- Job: the length of a small unmanned aircraft's body that holds the battery and takes the catapult's pull.
- Datum: x aft, y right, z up from the ground, in mm.
- Nose joins at x 106 (140 wide, z 11 to 116); next body length at x 270 (156 wide, z 0.4 to 134).
- Fixed canards join at y ±93, turned 3 degrees nose up about a 4 mm rod through the nose at x 83, z 58.5; their root runs from x 56 to 168.
- Lift-off hatch from x 111 aft, down to z 82, held by 6 x 3 magnets at x 195, y ±63.5.
- Battery 75 x 90 x 44, 600 g, slides between x 90 and 200, with its underside at z 23, on a tray whose underside is at z 20. A 75 x 44 window in the tray, from x 116 aft, clears the catapult pin's seat. Two straps hold the battery to the tray where it balances the aircraft.
- Board tray: underside z 16, M3 screws at x 210, y ±39.
- The nose camera's lead, three 1 mm cores, runs along the left wall.
- Catapult pin: 6 mm, leaning 45 degrees forward, at x 129; it pulls with 110 N, forward and 10 degrees down.
- Battery load: 24 N at 4 g in flight; 39 N aft at launch, since 110 N on the 1.7 kg aircraft gives 6.6 g.
- 100 a year.

A closed body with seats, ribs and hooks inside would need a mould with many cores. At 100 a year I print it in PA12 powder.

- The skin is 0.75 mm, stiffened by crossed ribs. Each seam has a flange 3.5 mm wide for glue, and three pins.
- Keels at y ±50 and three cross walls carry the battery tray at z 20. Posts at x 200 stop the battery's rear corners. If the battery rests against them at launch, each takes 19.4 N, 13 mm above the board tray's keels that brace it: 19.4 x 13 / (19 x 1.6² / 6) = 31 MPa even without its gusset, and PA12 breaks near 48. Set further forward, the battery must be held by its straps: if it slips, it runs up to 35 mm and strikes the posts with 39 x 0.035 = 1.4 J, which this sum does not cover.
- The pin's seat is 14 mm deep with a 1.8 mm wall. The pull meets the pin at 55 degrees. So 90 N bears on its side, where the slanted mouth leaves 10 mm: 90 / (6 x 10) = 1.5 MPa. On its end bear 63 N: 63 / 28 = 2.2 MPa. PA12 takes both. The seat's top, at z 21.4, stands in the tray's window, 1.6 mm under the battery. A 1.2 mm keel on the belly spreads the pull from the seat.
- The seat slopes at 45 degrees, so the pin drops out aft when the line slackens.
- Canard stubs are part of the shell, and a pin in each sets the canard's angle.
- M3 threads are heat-set inserts in 8.4 mm bosses, since the skin is too thin for a thread.

CAD program (FreeCAD, mm):

```python
"""Front fuselage."""

import FreeCAD as App
import Part
from FreeCAD import Vector
import math

SKIN = 0.75
FLANGE, FLANGE_WIDTH = 0.8, 3.5  # glue face at each seam
RIB_DEPTH = 3.5  # crossed ribs inside the skin
PLAY = 0.3
PIN_D, PIN_LENGTH, PIN_INSET = 1.75, 12, 4  # seam pins
PIN_ANGLES = (12, 168, 270)
HULL = [(6, 19, 60, 82, 71), (10, 29, 53, 85, 68), (18, 37, 46, 89, 65), (35, 46, 38, 95, 62), (70, 59, 24, 106, 57),
        (115, 72, 9, 118, 52), (185, 79, 1, 129, 48), (270, 78, 0.4, 134, 47), (390, 73, 0.4, 131, 47), (490, 62, 4, 122, 50),
        (590, 50, 11, 115, 56), (685, 39, 22, 110, 63), (755, 30, 36, 106, 70), (795, 28, 41, 103, 72), (822, 26, 49, 100, 74)]
FULL_ABOVE, FULL_BELOW = 2.7, 3.8  # 2 is an ellipse, 6 nearly a square
SEAMS = (106, 270)  # the glued ends of this length
HATCH_FRONT = 111
HATCH_CORNER = (66, 36)  # length and height of the front curve
SILL_Z, SILL_Y = 82, 58
MAGNET_D, MAGNET_H, MAGNET_Y, MAGNET_X = 6, 3, 63.5, 195
FLOOR_Z, KEEL_Y, KEEL, SPINE = 16, 42, 0.8, 1.2  # the two keels under the trays, and the one on the middle of the belly
TOW_X, TOW_D, TOW_DEPTH, TOW_SLOPE, TOW_WALL = 129, 6, 14, 45, 1.8  # seat of the catapult's pin, which drops out aft
HOOK_X, HOOK_Z, HOOK_INSET, HOOK_EYE = 160, 42, 14, 12  # cable hook on the left wall
EDGE = 0.9
END_RIB = 0.8
CANARD_Y, CANARD_X, CANARD_Z, INCIDENCE = 93, 83, 58.5, 3
CANARD_AT = App.Placement(Vector(0, 0, CANARD_Z), App.Rotation(Vector(0, 1, 0), INCIDENCE), Vector(CANARD_X, 0, 0))
STUB = [(40, 42, 167, 12), (CANARD_Y, 56, 168, 10)]
CANARD_PIN_X = 128
TRAY = 2
TRAY_HALF = 45
BOARD_TRAY_X = 203
TRAY_SCREWS = [(210, y) for y in (-39, 39)]
BATTERY = (75, 90, 44)  # 4 x 2 cells 21700 (21.3 x 70.8) with their tabs, insulators, protection board and sleeve
BATTERY_TRAVEL = 35
BATTERY_FLOOR = 20
BATTERY_KEEL_Y = 50
BATTERY_RIBS = (122, 145, 182)
PAD = (88, 14, 1)
STOP_X = 87
STOP_PAD = (3, 80, 34)
BATTERY_Z = BATTERY_FLOOR + TRAY + PAD[2]
REAR_STOP_X, REAR_STOP_TOP = STOP_X + STOP_PAD[0] + BATTERY_TRAVEL + BATTERY[0], BATTERY_Z + 12
REAR_STOP, REAR_STOP_Y = 1.6, 32  # a post behind each corner of the battery


def blend(rows, at):
    """The row at any place, on curves that pass through the given rows and never overshoot them."""
    rates = [[(v - u) / (b[0] - a[0]) for u, v in zip(a, b)] for a, b in zip(rows, rows[1:])]
    slopes = [rates[0], *([2 * p * q / (p + q) if p * q > 0 else 0 for p, q in zip(a, b)] for a, b in zip(rates, rates[1:])), rates[-1]]
    k = sum(at > row[0] for row in rows[1:-1])
    h = rows[k + 1][0] - rows[k][0]
    t = (at - rows[k][0]) / h
    return [(1 + 2 * t) * (1 - t) ** 2 * a + t * (1 - t) ** 2 * h * p + t * t * (3 - 2 * t) * b + t * t * (t - 1) * h * q
            for a, b, p, q in zip(rows[k], rows[k + 1], slopes[k], slopes[k + 1])]


def steps(first, last, count):
    return [first + (last - first) * k / count for k in range(count + 1)]


def curve(points, tangents=None):
    """A cubic spline with a knot at each point, one apart; the tangents at its ends keep their length."""
    last = len(points) - 1
    knots = [float(k) for k in range(last + 1)]
    spline = Part.BSplineCurve()
    if tangents is None:
        spline.interpolate(Points=points, Parameters=knots)
        return spline.toShape()

    # the derivative at each knot, for a continuous curvature
    factors, rates = [0.0], [tangents[0]]
    for k in range(1, last):
        factors.append(1 / (4 - factors[-1]))
        rates.append(((points[k + 1] - points[k - 1]) * 3 - rates[-1]) * factors[-1])
    rates.append(tangents[1])
    for k in range(last - 1, 0, -1):
        rates[k] = rates[k] - rates[k + 1] * factors[k]

    inner = [points[k] - ((points[k + 1] - points[k]) * 3 - rates[k] * 2 - rates[k + 1]) * (1 / 3) for k in range(1, last)]
    poles = [points[0], points[0] + rates[0] * (1 / 3), *inner, points[-1] - rates[-1] * (1 / 3), points[-1]]
    spline.buildFromPolesMultsKnots(poles, [4] + [1] * (last - 1) + [4], knots, False, 3)
    return spline.toShape()


def on_hull(x, angle, inset=0.0):
    """A point of the fuselage at x, so many degrees up from the right side, and inset under the skin."""
    c, s = math.cos(math.radians(angle)), math.sin(math.radians(angle))
    n = FULL_ABOVE if s > 0 else FULL_BELOW
    r = (abs(c) ** n + abs(s) ** n) ** (-1 / n)

    def at(place):
        _, half, belly, back, mid = blend(HULL, place)
        high = back - mid if s > 0 else mid - belly
        normal = Vector(0, math.copysign(abs(c) ** (n - 1), c) / half, math.copysign(abs(s) ** (n - 1), s) / high)
        return Vector(x, half * r * c, mid + high * r * s), normal.normalize()

    point, normal = at(x)
    slope = (at(x + 1)[0] - at(x - 1)[0]).dot(normal) / 2
    return point - normal * (inset * math.hypot(1, slope))


def section(x, inset=0.0):
    halves = []
    for start, way in ((0, 1), (180, -1)):
        rise = (on_hull(x, start + 1, inset) - on_hull(x, start, inset)).Length * 15
        halves.append(curve([on_hull(x, a, inset) for a in steps(start, start + 180, 12)],
                            [Vector(0, 0, way * rise), Vector(0, 0, -way * rise)]))
    return Part.Wire(halves)


def hull(inset=0.0):
    """This length of the fuselage, solid."""
    return Part.makeLoft([section(x, inset) for x in steps(*SEAMS, 3)], True, False, False, 8)


def surface(row, s, side, wall=0.0, swept=1.0):
    """Height of a section's upper or lower side at the fraction s of its chord, or of the room inside its wall;
    swept thickens the wall where the leading edge runs at a slant."""
    _, lead, trail, thick = row

    def outside(s):
        half = 5 * thick * (0.2969 * math.sqrt(s) - 0.126 * s - 0.3516 * s ** 2 + 0.2843 * s ** 3 - 0.1036 * s ** 4) + EDGE / 2 * s
        return side * half

    slope = (outside(s * 1.01) - outside(s * 0.99)) / (0.02 * s * (trail - lead)) if wall else 0
    return outside(s) - side * wall * math.hypot(1, slope * swept)


def foil(row, nose=0.0, **shape):
    """A wing section across y. With a wall, the room inside it, which begins nose behind the leading edge."""
    y, lead, trail, _ = row
    last = max(s for s in steps(0.5, 1, 500) if surface(row, s, 1, **shape) - surface(row, s, -1, **shape) > 0.8) if nose else 1
    places = [u * u for u in steps(math.sqrt(nose / (trail - lead)), math.sqrt(last), 9)]
    upper, lower = ([Vector(lead + s * (trail - lead), y, surface(row, s, side, **shape)) for s in places] for side in (1, -1))
    edges = [curve(upper), Part.makeLine(upper[-1], lower[-1]), curve(lower[::-1])]
    if nose:
        edges.append(Part.makeLine(lower[0], upper[0]))
    return Part.Wire(edges)


def lifting(rows, **shape):
    """A canard about z = 0, through its two rows."""
    return Part.makeLoft([foil(row, **shape) for row in rows], True, True, False, 8)


def block(x0, x1, y0=-600, y1=600, z0=-50, z1=300):
    return Part.makeBox(x1 - x0, y1 - y0, z1 - z0, Vector(x0, y0, z0))


def bar(start, way, d, length):
    return Part.makeCylinder(d / 2, length, Vector(start), Vector(way))


def prism(points, way):
    points = [Vector(point) for point in points]
    return Part.Face(Part.makePolygon(points + points[:1])).extrude(Vector(way))


def web(start, end, way):
    """A thin wall on the line from start to end, drawn out along way."""
    start, end = Vector(start), Vector(end)
    side = (end - start).cross(Vector(way)).normalize() * (SKIN / 2)
    return prism([start - side, end - side, end + side, start + side], way)


def both(*shapes):
    """Each shape and its image on the left."""
    return [*shapes, *(shape.mirror(Vector(0, 0, 0), Vector(0, 1, 0)) for shape in shapes)]


def largest(shape):
    return max(shape.Solids, key=lambda solid: solid.Volume)


def length_of(less=0.0):
    return block(SEAMS[0] + less, SEAMS[1] - less)


def on_canard(shape):
    return shape.transformed(CANARD_AT.toMatrix())


def pin_hole(centre, way=(1, 0, 0)):
    return bar(Vector(centre) - Vector(way) * (PIN_LENGTH / 2 + 0.4), way, PIN_D + PLAY, PIN_LENGTH + 0.8)


def side_at(x):
    return blend(HULL, x)[1]


def flange(x, way):
    """The glue face at a seam; way points into the piece."""
    outline = section(x + way * FLANGE, FLANGE_WIDTH).translated(Vector(-3 * way, 0, 0))
    opening = Part.Face(outline).extrude(Vector(4 * way, 0, 0))
    return block(*sorted((x - way, x + way * FLANGE))).cut(opening)


def pin_boss(x, way, angle):
    """Carries a seam pin, and runs out into the skin."""
    centre = on_hull(x, angle, PIN_INSET)
    out = (on_hull(x, angle) - centre).normalize()
    along, across, inner = Vector(way, 0, 0), out.cross(Vector(1, 0, 0)), centre - out * 2.3
    corners = [inner - along, inner + along * 7.6, inner + along * 14 + out * 13, inner - along + out * 13]
    return prism([corner - across * 2.3 for corner in corners], across * 4.6)


def crossed(first, last, low, high, across):
    """Walls that cross between low and high: on the sides (across "y") or on the belly and back ("z")."""
    places = steps(first, last, max(1, round((last - first) / 85)))
    point = (lambda x, v: (x, -100, v)) if across == "y" else (lambda x, v: (x, v, -10))
    walls = [web(point(a, u), point(b, v), (0, 200, 0) if across == "y" else (0, 0, 160))
             for a, b in zip(places, places[1:]) for u, v in ((low, high), (high, low))]
    return walls[0].fuse(walls[1:])


def hatch_zone(grow=0.0):
    """What the hatch takes of the fuselage, seen from the side."""
    front_long, front_high = HATCH_CORNER
    centre = Vector(HATCH_FRONT + front_long, -100, SILL_Z + front_high)
    start = centre - Vector(front_long + grow, 0, 0)
    end = centre - Vector(0, 0, front_high + grow)
    front = Part.Ellipse(start, end, centre).toShape(0, math.pi / 2)
    rear_x = SEAMS[1] + 20
    rest = Part.makePolygon([end, Vector(rear_x, -100, end.z), Vector(rear_x, -100, 160), Vector(start.x, -100, 160), start])
    return Part.Face(Part.Wire([front, *rest.Edges])).extrude(Vector(0, 200, 0))


def sill_sides(y):
    return both(block(SEAMS[0], SEAMS[1] + 10, y, 100))


def magnet_bosses():
    """Each with a gusset to the skin."""
    x, y, z = MAGNET_X, MAGNET_Y, SILL_Z - 0.5
    gusset = prism([(x - 0.5, y, z), (x - 0.5, y + 27, z), (x - 0.5, y + 27, z - 29), (x - 0.5, y, z - 2)], (1, 0, 0))
    return both(bar((x, y, z), (0, 0, -1), MAGNET_D + 3, MAGNET_H + 0.6), gusset)


def magnet_pockets():
    return both(bar((MAGNET_X, MAGNET_Y, SILL_Z - MAGNET_H), (0, 0, 1), MAGNET_D + PLAY, 2 * MAGNET_H + 0.1))


def hook(x):
    """An eye on the wall; the leads go in one by one through its slit."""
    y, z = HOOK_INSET - side_at(x), HOOK_Z
    eye = bar((x - 1.5, y, z), (1, 0, 0), HOOK_EYE + 5, 3)
    eye = eye.fuse(block(x - 1.5, x + 1.5, y - 24, y, z - 4, z + 4))
    return eye.cut([bar((x - 2, y, z), (1, 0, 0), HOOK_EYE, 4),
                    block(x - 2, x + 2, y - 1.7, y + 1.7, z, z + HOOK_EYE)])


def floor(x, top, half=80):
    return block(x - SKIN / 2, x + SKIN / 2, -half, half, z1=top)


def keels(first, last, y, top):
    return both(block(first, last, y - KEEL / 2, y + KEEL / 2, z1=top))


def spine(first, last, high):
    """A keel on the middle of the belly."""
    top = [(x, -SPINE / 2, blend(HULL, x)[2] + high) for x in steps(first, last, 6)]
    return prism([(first, -SPINE / 2, -1), *top, (last, -SPINE / 2, -1)], (0, SPINE, 0))


def bay_fittings():
    """The sill of the hatch, crossed ribs, the keels, floors and bosses that carry the trays, and the cable hook."""
    first, last = SEAMS[0] + 9, SEAMS[1] - 9
    ribs = [crossed(first, last, 24, SILL_Z - 3, "y"),
            crossed(first, last, 2 - KEEL_Y, KEEL_Y - 2, "z").common(block(*SEAMS, z1=FLOOR_Z - 1))]
    inside, zone = hull(RIB_DEPTH), hatch_zone(SKIN + 0.05)
    return [[*keels(BOARD_TRAY_X - 2, SEAMS[1] + 1, KEEL_Y, FLOOR_Z), *(zone.common(side) for side in sill_sides(SILL_Y))],
            [walls.cut(inside) for walls in ribs], [floor(x, FLOOR_Z - 3, KEEL_Y) for x, y in TRAY_SCREWS if y > 0],
            [*(bar((x, y, FLOOR_Z), (0, 0, -1), 8.4, 7) for x, y in TRAY_SCREWS), *magnet_bosses(), hook(HOOK_X)]]


def fuselage_room(fittings):
    """The hollow of this length, less its flanges, pin bosses and fittings."""
    ends = [(SEAMS[0], 1), (SEAMS[1], -1)]
    room = hull(SKIN)
    room = room.cut([flange(x, way) for x, way in ends])
    room = room.cut([pin_boss(x, way, angle) for x, way in ends for angle in PIN_ANGLES])
    for fitting in fittings:
        room = room.cut(fitting)
    return largest(room)


def seam_holes():
    return [pin_hole(on_hull(x, angle, PIN_INSET)) for x in SEAMS for angle in PIN_ANGLES]


def stubs(bush, pin):
    """The canards' roots on this length, with their pin holes, and their hollows, which open into the fuselage."""
    outer = on_canard(lifting(STUB).cut(pin)).common(length_of())
    rows = [blend(STUB, y) for y in (STUB[0][0] + 10, CANARD_Y - END_RIB)]
    room = lifting(rows, wall=SKIN, nose=2, swept=1.1).cut(bush)
    return both(outer), both(largest(on_canard(room).common(length_of(FLANGE))))


def tow_seat(wall=0.0):
    slope = math.radians(TOW_SLOPE)
    way = Vector(-math.cos(slope), 0, math.sin(slope))
    return bar(Vector(TOW_X, 0, blend(HULL, TOW_X)[2]) - way * 9, way, TOW_D + PLAY + 2 * wall, 9 + TOW_DEPTH + wall)


stub, stub_rooms = stubs(bar((CANARD_PIN_X, CANARD_Y - 7.6, 0), (0, 1, 0), 4.6, 8),
                         pin_hole((CANARD_PIN_X, CANARD_Y, 0), (0, 1, 0)))
cradle = [*keels(SEAMS[0], REAR_STOP_X + 1, BATTERY_KEEL_Y, BATTERY_FLOOR), *(floor(x, BATTERY_FLOOR, BATTERY_KEEL_Y) for x in BATTERY_RIBS)]
x, y = REAR_STOP_X + 1, TRAY_HALF + 1
stops = both(block(REAR_STOP_X, REAR_STOP_X + REAR_STOP, REAR_STOP_Y, BATTERY_KEEL_Y + 1, z1=REAR_STOP_TOP),
             prism([(x, y, 0), (x, y, REAR_STOP_TOP - 1), (x + 20, y, 0)], (0, SKIN, 0)))
tow = [tow_seat(TOW_WALL), spine(SEAMS[0] + 9, BATTERY_RIBS[-1], 8)]  # the keel spreads the catapult's pull
room = fuselage_room([*bay_fittings(), cradle, stops, tow])

body = hull().fuse(stub)
body = body.cut(stub_rooms)
body = body.cut(hatch_zone())
body = body.cut(room)
body = body.cut([bar((x, y, FLOOR_Z), (0, 0, -1), 4, 5.8) for x, y in TRAY_SCREWS])  # M3 heat-set inserts
body = body.cut([tow_seat(), *magnet_pockets(), *seam_holes()])

result = body.removeSplitter()
Part.show(result)
```
